Carriages on a gantry robot roll along hardened 10 mm rods at up to 1.2 m/s, among cardboard dust. Something must keep each rod clean and lightly oiled where the carriage passes. It sits in a milled pocket beside the rod: 20.4 mm long, with its back wall 19 mm from the rod's axis, 3.2 mm corner radii and a roof 5 mm above that axis; the pocket is open below, so the wiper is glued in. The rollers' grooves run on the middle 8 mm of the rod's height, and the profile that holds the rod reaches 1.5 mm past the rod's axis on this side. On some carriages, oil drips in through a hole behind it. It should drag very little and be cheap to replace. There are 14 in a robot, so 1,400 a year.

Felt does both jobs: it soaks up oil, gives it back to the rod slowly, and catches dust in its fibres. A rubber lip would clean but hold no oil.

The pad is a plain block, so it is cut from 10 mm felt strip on a steel-rule die, a cheap tool for 1,400 a year. With its top against the pocket's roof, the 10 mm thickness centres it on the rod and matches the rod's height.

From the pocket's back wall to the rod's surface is 19 − 5 = 14 mm. The pad is 16.5 mm deep, so it presses on the rod with 2.5 mm of squeeze, which also allows for some wear. Its flat front touches 8.7 mm of the rod's height and stays 1 mm clear of the profile. With only 0.8 mm of squeeze it would touch just the middle 5.4 mm, and leave 1.3 mm of the rollers' 8 mm track unwiped above and below. Its length of 20 mm leaves 0.4 mm to slip it in. All four corners have the pocket's 3.2 mm radius, so it seats fully and can go in either way round.

CAD program (CadQuery, mm):

```python
"""Wiper. x runs along the rod and y across it; z = 0 is the pad's underside, 5 mm below the rod's axis."""

import cadquery as cq

ROD = 10
WIPER_L, WIPER_T, WIPER_R, WIPER_BACK, WIPER_SQUEEZE = 20, 10, 3.2, 19, 2.5  # the squeeze makes the flat front cover the rollers' track

WIPER_W = WIPER_BACK - ROD / 2 + WIPER_SQUEEZE

result = (
    cq.Workplane("XY")
    .rect(WIPER_L, WIPER_W)
    .extrude(WIPER_T)
    .edges("|Z")
    .fillet(WIPER_R)
)
```
